- Feeds vacuum to one row of suction cups on a carton gripper and carries six of them.
- Cups sit on M6 stems with 6 mm of thread, pointing down, at x = ±31, ±93 and ±155 from the middle.
- Two clamps, each 12 wide, hold it up against a flat plate at x = ±124. They fit a round back of 20 diameter.
- The supply comes from the gripper's centre line through an M6 fitting at x = 0.
- One more cup beyond each end, at x = ±217, is fed by a 6 mm tube through an M10 fitting with 10 mm of thread.
- A gauge port, M5, must be reachable from outside.
- Each cup pulls with up to 20 N.
- It must hold 0.6 bar of vacuum, and it rides on the arm, so keep it light. 400 a year.

A thick-walled tube is air channel and cup carrier in one. I saw 6061-T6 tube of 20 mm diameter with a 6 mm wall to 344 mm, then drill and tap it in a jig.

The wall follows from the stems: 6 mm gives an M6 thread one full diameter, with no bosses to add. The 8 mm bore that remains is wider than the 6 mm tubes it feeds.

Six M6 ports face down at the cups' places. The clamps fall midway between two ports, with room on both sides. The supply port faces inward at the middle, and the gauge port faces outward at x = -62.

Both ends are tapped M10 to a depth of 12.5 mm. The thread so stops 1.5 mm short of the last cup's port, and the 10 mm fitting leaves that port open. All threads are set in sealant.

The part in build123d (millimetres):

```python
"""Manifold. Stems and fittings are set in thread sealant."""

from math import hypot, radians, tan
from typing import NamedTuple
from build123d import *

CUP_PITCH = 62
CUPS_A_ROW = 8
MANIFOLD, MANIFOLD_LENGTH, GAUGE_X = (20, 6), 344, -CUP_PITCH  # a plugged port for a vacuum gauge lies on its outer side
TAP_DRILL = {3: 2.5, 4: 3.3, 5: 4.2, 6: 5, 8: 6.8, 10: 8.5, 12: 10.2, 20: 17.5}
UP = (0, 0, 1)


class Drilling(NamedTuple):
    """A hole from the point at, into the metal."""

    at: tuple
    along: tuple
    d: float
    depth: float
    through: bool = True
    tap: float = 0
    thread: float = 0
    sink: float = 0
    seat: tuple = ()
    reamed: bool = False


def tapped(at, along, m, depth):
    return Drilling(at, along, TAP_DRILL[m], depth, tap=m, thread=depth)


def drill(holes):
    tools = []
    for h in holes:
        r, mouth, end = h.d / 2, (h.tap or h.d) / 2, h.depth + 0.6 * h.through
        if h.sink:
            side = [(h.sink / 2 + 1, -1), (mouth, h.sink / 2 - mouth)]
        elif h.seat:
            side = [(h.seat[0] / 2, -0.5), (h.seat[0] / 2, h.seat[1]), (mouth, h.seat[1])]
        else:
            side = [(mouth, -0.5)]
        if h.through:
            side += [(mouth, end), (0, end)]
        else:
            side += [(mouth, h.thread), (r, h.thread)] * bool(h.tap) + [(r, end), (0, end + r / tan(radians(70)))]
        half = Face(Wire.make_polygon([(x, 0, z) for x, z in [(0, side[0][1]), *side]]))
        tools.append(Solid.revolve(half, 360, Axis.Z).moved(Plane(h.at, z_dir=h.along).location))
    add(tools, mode=Mode.SUBTRACT)


def contour(*points):
    """The half section of a turned piece, as (diameter, z); a third number chamfers that corner."""
    out = []
    for before, (d, z, *chamfer_size), after in zip(points[-1:] + points[:-1], points, points[1:] + points[:1]):
        if not chamfer_size:
            out.append((d / 2, z))
        for d1, z1, *_ in (before, after) if chamfer_size else ():
            share = chamfer_size[0] / hypot((d1 - d) / 2, z1 - z)
            out.append((d / 2 + share * (d1 - d) / 2, z + share * (z1 - z)))
    return out


def turned(section, mode=Mode.ADD, at=Plane.XY):
    with BuildSketch(Plane(at.origin, x_dir=at.x_dir, z_dir=-at.y_dir)) as half:
        Polygon(*section, align=None)
    revolve(half.sketch, Axis(at.origin, at.z_dir), mode=mode)


def barrel(d, z0, z1, bore=0, mode=Mode.ADD, at=Plane.XY):
    turned(contour((bore, z0), (d, z0), (d, z1), (bore, z1)), mode, at)


CUPS_X = [(k - (CUPS_A_ROW - 1) / 2) * CUP_PITCH for k in range(CUPS_A_ROW)]


def gauge_port():
    return tapped((GAUGE_X, MANIFOLD[0] / 2, 0), (0, -1, 0), 5, MANIFOLD[1] + 1)


def manifold_holes():
    r, wall = MANIFOLD[0] / 2, MANIFOLD[1]
    return [*(tapped((x, 0, -r), UP, 6, wall + 1) for x in CUPS_X[1:-1]), tapped((0, -r, 0), (0, 1, 0), 6, wall + 1),
            *(Drilling((s * MANIFOLD_LENGTH / 2, 0, 0), (-s, 0, 0), TAP_DRILL[10], 16, False, 10, 12.5) for s in (1, -1))]


with BuildPart() as manifold:
    barrel(MANIFOLD[0], -MANIFOLD_LENGTH / 2, MANIFOLD_LENGTH / 2, MANIFOLD[0] - 2 * MANIFOLD[1], at=Plane.YZ)
    drill([*manifold_holes(), gauge_port()])

result = manifold.part
```
